This pin hinges the contact carrier of a circuit breaker to its latch lever, and must hold the two together without clamping them. The lever has a 2.6 mm hole through a hub 3.9 mm long and should keep 0.2 mm of end play; the carrier, of glass-filled plastic, lies against the hub's lower end and offers a 1.98 mm hole, 6 mm deep, as the only place to anchor the pin. The lever bears on the pin with about 25 N across its axis, the joint turns at each of 4,000 indoor operations, there is 2.5 mm of free height above the hub, and 1,000,000 breakers a year take one pin each.

The end play must not depend on how hard the pin is pressed in. So the pin has a shoulder: a 2.5 mm journal, 4.1 mm long, then a 2 mm end. The shoulder stops on the carrier, and the 3.9 mm hub keeps its 0.2 mm as long as the press stops there too. The shoulder bears on only 1.8 mm² of plastic, which at some 100 MPa gives way under about 180 N. A force limit cannot guard it, since driving the thin end in takes more: 0.02 mm of interference alone presses on the 24 mm² of hole outside the knurl's furrows with some 40 MPa, which at a friction of 0.2 makes about 190 N, and the knurl's ridges add to that. So the press needs a fixed stop that ends the stroke when the shoulder lands.

The thin end goes 5.4 mm deep into the plastic, needs a knurl to grip it, and has a slight point to find the hole. A smooth end would be only 0.02 mm thicker than the hole, which the scatter of a moulded hole can use up. So a straight knurl of twelve ridges, 3 mm long, is rolled up to 2.1 mm across, 0.12 mm more than the hole. The furrows between the ridges make room for the plastic that these push aside, and 1 mm under the shoulder stays smooth, so that the plastic can spring back behind them. The head, 4 mm across and 0.6 mm high, overlaps the 2.6 mm hole by 0.7 mm all round and uses little of the height above.

The weakest section is the 2 mm end at the shoulder. With the load at the middle of the hub, 25 N x 2.05 mm / 0.785 mm³ = 65 MPa, which plain C10C carries easily. Diameters that grow step by step toward a head suit cold heading, which wastes no steel and is fast enough for a million a year. Zinc plating protects the pin.

The model, in build123d:

```python
"""Pivot pin. Its knurled end is pressed into the carrier up to the shoulder, which leaves the latch lever free."""

from build123d import *

PIN_D = 2
PLAY = 0.1
HUB_Z = 5
PIVOT_D, PIVOT_L, PIVOT_HEAD = 2.5, 9.5, (4, 0.6)
CARRIER_Z = (-1, 1)
PIVOT_SHOULDER = HUB_Z + PLAY - CARRIER_Z[1]
KNURL_D, KNURL_L, KNURL_RIDGES, RIDGE_W = 2.1, 3, 12, 0.2  # diameter across the ridges
KNURL_NECK = 1  # stays smooth under the shoulder


def outline(corners):
    """A face through corners (x, y) or (x, y, radius)."""
    with BuildSketch() as sketch:
        Polygon(*[corner[:2] for corner in corners], align=None)
        for x, y, *radius in corners:
            if radius:
                fillet(sketch.vertices().sort_by_distance((x, y, 0))[0], *radius)
    return sketch.face()


def headed(d, length, head):
    """The half section of a pin that hangs from its head."""
    return [(0, -length), (d / 2, -length), (d / 2, 0), (head[0] / 2, 0), (head[0] / 2, head[1]), (0, head[1])]


def pivot_section():
    r = PIN_D / 2
    return [(0, -PIVOT_L), (r - 0.2, -PIVOT_L), (r, 0.5 - PIVOT_L), (r, -PIVOT_SHOULDER), *headed(PIVOT_D, PIVOT_SHOULDER, PIVOT_HEAD)[1:]]


profile = pivot_section()

with BuildPart() as piece:
    with BuildSketch(Plane.XZ):
        add(outline(profile))
    revolve()
    # Straight knurl: ridges rolled up out of the furrows between them
    with Locations((0, 0, -PIVOT_SHOULDER - KNURL_NECK - KNURL_L / 2)):
        with PolarLocations(PIN_D / 2, KNURL_RIDGES):
            Box(KNURL_D - PIN_D, RIDGE_W, KNURL_L)
        with PolarLocations(PIN_D / 2, KNURL_RIDGES, start_angle=180 / KNURL_RIDGES):
            Box(KNURL_D - PIN_D, RIDGE_W, KNURL_L, mode=Mode.SUBTRACT)

result = piece.part
```
